When a child pushes our toy along, its front axle must be able to turn against the stopped gears. This part is the half of the slip clutch that is fixed to the axle.

Zero is a shoulder on the steel axle, where it steps from 2 mm to a knurled 1.6 mm. The driving gear, in acetal, turns on the 2 mm part with its face level with the shoulder. That face has four pockets at 2.15 mm radius, 90 degrees apart. Each is 1.3 mm long radially, 1.45 mm wide and 0.35 mm deep, with 45 degree walls. A spring pushes the gear against your part with 2 N.

The gearbox bearing begins 3.25 mm from the shoulder. Your part also locates the axle there, with 0.1 to 0.2 mm of play. Stay within 4 mm of the axis.

The clutch slips at 7.5 N mm, and the fit on the axle must hold more. Greased; 200,000 a year.

The hub must grip the axle, ratchet against acetal and set the end play. I mould it in PA6, which is tough enough for a press fit and differs from the gear it rubs on.

Four ramped dogs stand on a disc 5.6 mm across and 1 mm thick. They are 1.1 x 1.4 mm at the foot and 0.3 mm high, so they enter the pockets with a little room and the disc seats on the gear's face. Their 45 degree flanks match the pockets and lift the gear against its spring in both directions.

The 1.56 mm bore is pressed on the 1.6 mm knurl up to the shoulder. A 0.1 mm chamfer starts it. At 0.8 mm radius the fit has to hold 7.5/0.8 = 9.4 N, so a boss of 3.4 mm carries the grip on to a full length of 3.1 mm. Its end then stands 0.15 mm from the bearing, which is the play that was asked for.

The part in CadQuery (millimetres):

```python
"""Clutch hub. Pressed on the middle knurl of the axle, up to its shoulder."""

import cadquery as cq

PIN_D = 1.6
PIN_PLAY = 0.15
THRUST_COLLAR = 0.15
STAGE_PITCH = 1.7
LAST_WIDTH = 1.4
END_PLAY = 0.1
BOX_Y = 5.2  # inner faces of the gearbox
STAGE_Y = [-BOX_Y + END_PLAY + THRUST_COLLAR + k * STAGE_PITCH for k in range(4)]  # where each plane of wheels begins
AXLE_BOSS_Y = 4.8
DOGS, DOG_R, DOG_LENGTH, DOG_WIDTH, DOG_HEIGHT = 4, 2.15, 1.1, 1.4, 0.3
CLUTCH_D, CLUTCH_DISC, CLUTCH_HUB_D, CLUTCH_FIT, CLUTCH_Y = 5.6, 1, 3.4, 0.04, STAGE_Y[3] + LAST_WIDTH


def dogs(spare):
    """The ramped dogs of the clutch, hanging from z = 0; with spare, their pockets."""
    return (
        cq.Workplane("XY")
        .polarArray(DOG_R, 180 / DOGS, 360, DOGS)
        .rect(DOG_LENGTH + 2 * spare, DOG_WIDTH + spare / 2)
        .extrude(-DOG_HEIGHT - spare / 2, taper=45)
    )


result = (
    cq.Workplane("XY")
    .circle(CLUTCH_D / 2)
    .extrude(CLUTCH_DISC)
    .faces(">Z")
    .workplane()
    .circle(CLUTCH_HUB_D / 2)
    .extrude(AXLE_BOSS_Y - PIN_PLAY - CLUTCH_Y - CLUTCH_DISC)
    .faces(">Z")
    .workplane()
    .hole(PIN_D - CLUTCH_FIT)
    .faces("<Z")
    .edges(cq.selectors.RadiusNthSelector(0))
    .chamfer(0.1)
    .union(dogs(0))
)
```
